- Carries a small robot arm and its yaw drive on a rover's frame. Datum: the yaw axis, x to the rear.
- Below: two 20 mm rails across the rover, centred at x = -62 and 68 mm, with M5 slot nuts.
- Also below: a gear motor with a 22 mm boss and four M3 threads on a 28 mm circle, its shaft pointing up.
- Above: a drum, 92 mm inside, and a slewing ring. Eight M5 screws on a 105 mm circle come down through both, the first at 22.5°.
- Inside the drum: an optical sensor at radius 30 mm, 70° from x, with two M3 screws 19 mm apart along that radius. Its lead must get down into the body.
- Also above: a lead that bonds the arm's metal to the plate, at the front rail screw at y = 68 mm.
- Loads: 6.8 N m tilting, 6 N m about the axis.
- Room: 162 mm across; rear end at x = 79 mm.
- One a year.

The plate spans two rails and must take the ring's screws from above, so it has to be thick enough to thread. In 6 mm of 5052-H32 an M5 thread has over seven turns. The 6.8 N m tilt across the 105 mm circle is only about 65 N, so thickness follows the thread and not bending. No loose nuts are needed under the drum.

A laser cuts the 150 x 160 mm outline. The threads and small holes are then drilled and tapped, and the plate is anodised black. A 12 mm spot on top, round the front hole at y = 68 mm, is masked or scraped bare, because the oxide would insulate the bonding lead.

- The 22.3 mm middle hole centres the gear motor on its boss.
- Four 5.5 mm holes over the rails, at y = ±68 mm, lie outside the drum and stay reachable.
- Three 36 x 18 mm slots inside the drum save weight, and the sensor's lead drops through the rear one. The fourth side stays whole, next to the sensor's threads.

The part in build123d (millimetres):

```python
"""Base plate."""

import math
from build123d import *

BAR = 20
CLEAR = {2.5: 2.9, 3: 3.4, 4: 4.5, 5: 5.5, 6: 6.6}
BODY_L = 600
POST_X = (BODY_L - BAR) / 2
MOTOR_BOSS = 22
MOTOR_CIRCLE = 28
YAW_X = -228
BASE_X = (-BODY_L / 2, -150)
BASE_W = 160
BASE_T = 6
BASE_RAIL_X = BASE_X[1] - BAR / 2
BASE_SCREWS = [(x - YAW_X, y) for x in (-POST_X, BASE_RAIL_X) for y in (-68, 68)]
RING_CIRCLES = (65, 105)
VANE_FIN = (30, 1.6, 16.5)  # radius, thickness and drop of the fin that turns with the arm, through the sensor's slot
HOME_ANGLE = 70  # of the sensor, and of the fin's edge when the arm points ahead
HOME_SCREWS = (-9.5, 9.5)
CUT = Mode.SUBTRACT


def polar(r, angle):
    return r * math.cos(math.radians(angle)), r * math.sin(math.radians(angle))


def circle_of(d, count=4, start=45):
    return [polar(d / 2, start + k * 360 / count) for k in range(count)]


def pierce(points, d):
    with Locations(*points):
        Circle(d / 2, mode=CUT)


RING_SCREWS = circle_of(RING_CIRCLES[1], 8, 22.5)
HOME_HOLES = [polar(VANE_FIN[0] + x, HOME_ANGLE) for x in HOME_SCREWS]


def base_plate_outline():
    with BuildSketch() as plan:
        with Locations((sum(BASE_X) / 2 - YAW_X, 0)):
            RectangleRounded(BASE_X[1] - BASE_X[0], BASE_W, 3)
        Circle((MOTOR_BOSS + 0.3) / 2, mode=CUT)
        with PolarLocations(33, 3, start_angle=180, angular_range=270):
            SlotOverall(36, 18, rotation=90, mode=CUT)  # under the drum
    return plan.sketch


with BuildPart() as plate:
    with BuildSketch():
        add(base_plate_outline())
        pierce(BASE_SCREWS, CLEAR[5])
        pierce(circle_of(MOTOR_CIRCLE), CLEAR[3])
        pierce(RING_SCREWS, 5)
        pierce(HOME_HOLES, 3)
    extrude(amount=BASE_T)

result = plate.part
```
